On a catheter robot's deck, the guidewire's loose tail lies in a lane behind the drive. Give that lane a wall on its left.

Datum: middle of the wire drive on the deck's top; x to the nose, y left. The lane's right wall is at y 12, and the lane should stay at least 30 mm wide. The drive's hood ends at x -63 and slides sideways, right past your front. The deck is flat back to x -200. It has two 3.4 mm holes at (-108, 63) and (-78, 63) for 2.9 mm tapping screws from below, which stand 7 mm out of the deck.

The wire itself runs 61 mm above the deck, and nothing here may come higher than 45 mm. A thin sterile drape is pulled over everything and must not tear. Loads are only knocks and a resting hand. We build 10 a year.

The drape decides the shape: no screw heads on top, and no sharp edge where it is drawn over. The wall becomes a closed little box, 65 x 26 mm and 35 mm high, fixed from underneath.

Its flank stands at y 50, so the lane is 38 mm wide. The front is flat at x -65 and clears the sliding hood by 2 mm. The rear end rolls down on a 17 mm radius, and the long edges are rounded by 3.5 mm, so the drape slides over these. The front's top edge stands 2 mm above the hood's 33 mm high shoulder, where a sharp one could tear the drape, so the front's top and upright edges are rounded by 1.5 mm.

Ten a year don't pay for a mould, so it is a nylon powder print, filled and painted for wiping. The shell is 2 mm thick, or 1.4 mm along the rounded long edges, and open below, which lets the loose powder out. Two 8 mm bosses run from the deck into the roof and so support it under a resting hand. Each has a 2.4 mm pilot hole, 9 mm deep, into which the tapping screw cuts its own thread.

CAD program (build123d, mm):

```python
"""Side housing. Walls in the lane of the guidewire's tail on its left."""

from math import acos, sin, tan
from build123d import *

def grid(us, vs):
    return [(u, v) for u in us for v in vs]


def level(points, z):
    return [(x, y, z) for x, y in points]


def oblong(u0, u1, v0, v1, r=0):
    return [(u0, v0, r), (u1, v0, r), (u1, v1, r), (u0, v1, r)]


def inset(points, by):
    """The corners of a convex anticlockwise outline, moved inward."""
    out = []
    for k, p in enumerate(points):
        a = (Vector(p[:2]) - Vector(points[k - 1][:2])).normalized()
        b = (Vector(points[(k + 1) % len(points)][:2]) - Vector(p[:2])).normalized()
        q = Vector(p[:2]) + Z.cross(a + b) * (by / (1 + a.dot(b)))
        out.append((q.X, q.Y, max(p[2] - by, 0) if len(p) > 2 and p[2] else 0))
    return out


Z = Vector(0, 0, 1)
ADD, CUT, KEEP = Mode.ADD, Mode.SUBTRACT, Mode.INTERSECT
XY = Plane.XY
XZ = Plane.XZ
HOOD_WALL = 2
HOUSING_FRONT = -65
SIDE_HOUSING_H = 35
TAPPING_HOLE = 2.4
SIDE_HOUSING = oblong(-130, HOUSING_FRONT, 50, 76)
SIDE_HOUSING_SCREWS = grid((-108, -78), [63])
PEG = (7, 11, 2)


def aim(point, way=Z, across=None):
    """The place that puts a piece's origin at point and its z along way."""
    return Plane(origin=point, z_dir=way, x_dir=across).location


def corner(before, at, after):
    """Start, middle and end of the arc that rounds the corner at (u, v, radius)."""
    p = Vector(at[:2])
    if len(at) < 3 or not at[2]:
        return [p]
    a, b = (Vector(before[:2]) - p).normalized(), (Vector(after[:2]) - p).normalized()
    half = acos(a.dot(b)) / 2
    return [p + a * (at[2] / tan(half)), p + (a + b).normalized() * (at[2] / sin(half) - at[2]), p + b * (at[2] / tan(half))]


def outline(points):
    """A face through corners (u, v) or (u, v, radius)."""
    turns = [corner(points[k - 1], p, points[(k + 1) % len(points)]) for k, p in enumerate(points)]
    edges = []
    for last, turn in zip(turns[-1:] + turns, turns):
        if (turn[0] - last[-1]).length > 1e-6:
            edges.append(Edge.make_line(last[-1], turn[0]))
        if len(turn) == 3:
            edges.append(Edge.make_three_point_arc(*turn))
    face = Face(Wire(edges))
    return face if face.normal_at().Z > 0 else -face


def prism(points, start, end, plane=XY, mode=ADD):
    """An outline on a plane, extruded from start to end along the plane's normal."""
    face = outline(points) if isinstance(points, list) else points
    extrude(plane.offset(start) * face, amount=end - start, dir=plane.z_dir, mode=mode)


def rods(d, starts, way, length, mode=ADD):
    with Locations(*[aim(p, way) for p in starts]):
        Cylinder(d / 2, length, align=(Align.CENTER, Align.CENTER, Align.MIN), mode=mode)


def holes(d, mouths, way, depth):
    rods(d, mouths, way, depth, CUT)


def centred(size, u=0, v=0, r=0):
    return oblong(u - size[0] / 2, u + size[0] / 2, v - size[1] / 2, v + size[1] / 2, r)


def peg_socket(plane, spot, top):
    """A blind socket in a boss, so that nothing runs through it."""
    side, length, _ = PEG
    rods(15, [plane.from_local_coords((*spot, top))], -Z, length + 5)
    prism(centred((side, side), *spot), top - length, top, plane, CUT)
    prism(centred((side + 2, side), *spot), top - length - 3.5, top - length, plane, CUT)


plan = SIDE_HOUSING
height = SIDE_HOUSING_H
nose = 17
edge = 3.5
front_edge = 1.5  # the front stands above the hood's shoulder, and must not tear the drape
screws = SIDE_HOUSING_SCREWS
sockets = ()

rear = plan[-1][0]
side = [(rear, -10), (0, -10), (0, height), (rear, height, nose)]
with BuildPart() as p:
    prism(plan, 0, height)
    prism(side, -100, 100, XZ, KEEP)
    if edge:
        flanks = p.faces().filter_by(Axis.Y) if nose else p.faces().sort_by(Axis.Z)[-1:]
        fillet([e for e in flanks.edges() if e.center().Z > 1 and e.center().X < HOUSING_FRONT - 1], edge)
    front = p.faces().sort_by(Axis.X)[-1]
    fillet([e for e in front.edges() if e.center().Z > 1], front_edge)
    with BuildPart(mode=CUT):
        prism(inset(plan, HOOD_WALL), 0, height)
        prism(inset(side, HOOD_WALL), -100, 100, XZ, KEEP)
    rods(8, level(screws, 0), Z, height - 1)
    holes(TAPPING_HOLE, level(screws, 0), Z, 9)
    for x in sockets:
        peg_socket(XY, (x, 0), height)

result = p.part
```
